This is the outer face of the guard at each end of a robot's belt deck. Heights are from the ground and y from the deck's middle. It hides belt rollers with axes at y = ±381, z = 505 and a radius of 35 over the belt, and must end flush with them. Below, it meets side skins that lean out by 30 degrees from y = ±324, z = 337. A cap to be welded on runs from y = ±376 at belt height, 540, to y = ±344 at z = 590. The frame holds M5 nuts facing down at z = 338.5, 19 inside the outer face, at y = -150, 0 and 150. Two 22 mm push buttons sit at y = ±25, z = 389; one is struck with 200 N. A sliding parcel presses the guard outward with 250 N at z = 555, on a liner to be welded behind this face; two M4 screws at y = ±385 hold the liner down on the belt's frame at z = 537. 800 are needed yearly.

A single sheet can close the whole end of the deck, so I use 1.52 mm DC01, laser cut to the outline of its neighbours: the lean of the side skins, a 35 radius round each roller, then the cap's slope up to z = 590. It ends flush with the belts at 832 wide, and no roller end shows until an idler is moved out.

Along the bottom, a 30 mm flange turns inward between y = ±195. It stiffens the sheet and puts three 6 mm holes under the frame's nuts, where the screws are out of sight. Relief slots, 2 wide, end the bend cleanly.

Two 22.5 holes take the buttons. The sheet alone is thin for a 200 N blow, so there is flat room round them for a backing plate. It is too long to tumble, so its edges are brushed before bending; it is powder coated after welding.

The part in CadQuery (millimetres):

```python
"""Guard plate."""

import math
import cadquery as cq

THIN = 1.52
CLEAR = {3: 3.4, 4: 4.5, 5: 5.5, 6: 6.6, 8: 9, 10: 11}
DECK_Z = 337
DECK_X = 560
DECK_Y = 324
DECK_LEAN = 30
BELT_Z = 540
BELT_T = 1.5
DECK_W = 832
ROLLER_D = 67
NOSE_R = ROLLER_D / 2 + BELT_T
ROLLER_Y, ROLLER_Z = DECK_W / 2 - NOSE_R, BELT_Z - NOSE_R
GUARD_T = 30
GUARD_TOP = 590
GUARD_TOP_Y = 344
GUARD_FOOT_Y = 376
GUARD_FLANGE_Y, GUARD_SCREW_X, GUARD_SCREW_Y = 195, 541, (-150, 0, 150)
BUTTON_Y = 25
BUTTON_Z = 389
BUTTON_D = 22


def polar(r, angle):
    return r * math.cos(math.radians(angle)), r * math.sin(math.radians(angle))


def on_nose(angle, side=1):
    """y and z on the belt's nose, at an angle about the roller."""
    y, z = polar(NOSE_R, angle)
    return side * (ROLLER_Y + y), ROLLER_Z + z


plate = (
    cq.Workplane("YZ")
    .moveTo(-DECK_Y, DECK_Z)
    .lineTo(DECK_Y, DECK_Z)
    .lineTo(*on_nose(-DECK_LEAN))
    .threePointArc(on_nose(DECK_LEAN), (ROLLER_Y, BELT_Z))
    .lineTo(GUARD_FOOT_Y, BELT_Z)
    .lineTo(GUARD_TOP_Y, GUARD_TOP)
    .lineTo(-GUARD_TOP_Y, GUARD_TOP)
    .lineTo(-GUARD_FOOT_Y, BELT_Z)
    .lineTo(-ROLLER_Y, BELT_Z)
    .threePointArc(on_nose(DECK_LEAN, -1), on_nose(-DECK_LEAN, -1))
    .close()
    .extrude(-THIN)
    .edges("|X and >Z")
    .fillet(2 * THIN)
)

# room for the flange, with a relief slot at each end of its bend
plate = (
    plate.moveTo(0, DECK_Z)
    .rect(2 * GUARD_FLANGE_Y, 4 * THIN)
    .cutBlind(-THIN)
    .pushPoints([(-GUARD_FLANGE_Y - 1, DECK_Z), (GUARD_FLANGE_Y + 1, DECK_Z)])
    .slot2D(10, 2, 90)
    .cutBlind(-THIN)
    .pushPoints([(-BUTTON_Y, BUTTON_Z), (BUTTON_Y, BUTTON_Z)])
    .circle(BUTTON_D / 2 + 0.25)
    .cutBlind(-THIN)
)

bend_top = DECK_Z + 2 * THIN + 1
flange = (
    cq.Workplane("XZ", origin=(0, GUARD_FLANGE_Y, 0))
    .polyline([
        (0, bend_top),
        (0, DECK_Z),
        (-GUARD_T, DECK_Z),
        (-GUARD_T, DECK_Z + THIN),
        (-THIN, DECK_Z + THIN),
        (-THIN, bend_top),
    ])
    .close()
    .extrude(2 * GUARD_FLANGE_Y)
    .edges(cq.selectors.NearestToPointSelector((-THIN, 0, DECK_Z + THIN)))
    .fillet(THIN)
    .edges("|Y and >X and <Z")
    .fillet(2 * THIN)
)

screws = (
    cq.Workplane("XY", origin=(0, 0, DECK_Z))
    .pushPoints([(GUARD_SCREW_X - DECK_X, y) for y in GUARD_SCREW_Y])
    .circle((CLEAR[5] + 0.5) / 2)
    .extrude(THIN)
)

result = plate.union(flange).cut(screws)
```
